Two carrying handles stand on this plate, which closes the top of a 6 kg garden machine.

From the centre of the plate's seat, x along, y across:
- It drops into an opening of 132 × 157. The surrounding panels rise 4 above the seat; the plate may stand up to 1 proud of them.
- The frames below have M4 threads at x ±44 and ±57.5, y ±49.
- Each handle is a 10 mm bar with its feet at x ±60, one handle at y +64.5 and one at −64.5. The feet are tapped M5 and screwed from below.
- Someone may snatch the machine up by one handle with 120 N.
- A hand on either handle must stop all drives. The sensing wire ends in a ring terminal under the handle screw at x −60, y +64.5; the plate connects the other handle to it.
- Rain, wet grass and bare hands. Needed: 100 a year.

The handles stand 15.5 mm outside the screw rows, so a 120 N pull bends the plate with 1.9 N·m. A printed plate would creep and wear under the handle feet. Aluminium sheet is stiff, needs no tool and is cut by laser in one pass.

At 4 mm the plate lies flush with the panels. Across the screw row, with the full width of four countersinks taken out, the section modulus is 255 mm³ and the stress 7 MPa.

Eight countersunk M4 holes keep the top smooth. Each countersink is 2.2 mm deep and leaves 1.8 mm of straight hole. The handle screws pass four 5.5 mm holes.

The outline of 131.4 × 156.4 leaves 0.3 mm all round for the scatter of the surrounding panels. Tumbling breaks the edges for bare hands, and powder coat protects the surface. The coat insulates, so the underside is masked 12 mm wide round each of the four handle holes. There the terminal and the screw heads touch bare metal, and both handles stop the drives. A meter between the two handles must show contact before the machine is used.

CAD program (build123d, mm):

```python
"""Top plate."""

from build123d import *

SEAM = 0.3  # gap all round the plate
MID_X = 66
MID_Y = 83.5
TOP = 216
PANEL_T = 5
PLATE_T = 4
FRAME_Y, FRAME_TOP = MID_Y - PANEL_T, TOP - PLATE_T
SCREW_XS = (44, 57.5)
TOP_SCREW_Y = 49
HANDLE_SPAN = 120
HANDLE_Y = 64.5
SUNK_HEAD = {3: 6.72, 4: 8.96}
CLEAR = {3: 3.4, 4: 4.5, 5: 5.5}
SIDES = (-1, 1)
UP = (Align.CENTER, Align.CENTER, Align.MIN)
DOWN = (Align.CENTER, Align.CENTER, Align.MAX)
CUT = Mode.SUBTRACT


def at(x, y, z, way=(0, 0, 1)):
    """A place whose z axis points out of the work."""
    return Location(Plane((x, y, z), z_dir=way))


def holes(places, d, depth):
    with Locations(*places):
        Cylinder(d / 2, depth, align=DOWN, mode=CUT)


def lead_in(places, d, size=0.4):
    with Locations(*places):
        Cone(d / 2, d / 2 + size, size, align=DOWN, mode=CUT)


def countersinks(places, m, depth):
    holes(places, CLEAR[m], depth)
    lead_in(places, CLEAR[m], (SUNK_HEAD[m] - CLEAR[m]) / 2)


TOP_SCREWS = [at(end * x, side * TOP_SCREW_Y, TOP) for end in SIDES for side in SIDES for x in SCREW_XS]
HANDLE_SCREWS = [at(end * HANDLE_SPAN / 2, side * HANDLE_Y, FRAME_TOP, (0, 0, -1)) for end in SIDES for side in SIDES]

with BuildPart() as plate:
    Box(2 * MID_X - 2 * SEAM, 2 * FRAME_Y - 2 * SEAM, PLATE_T, align=UP)
    fillet(plate.edges().filter_by(Axis.Z), 1)
    countersinks([at(p.position.X, p.position.Y, PLATE_T) for p in TOP_SCREWS], 4, PLATE_T)
    holes([at(p.position.X, p.position.Y, PLATE_T) for p in HANDLE_SCREWS], CLEAR[5], PLATE_T)

result = plate.part
```
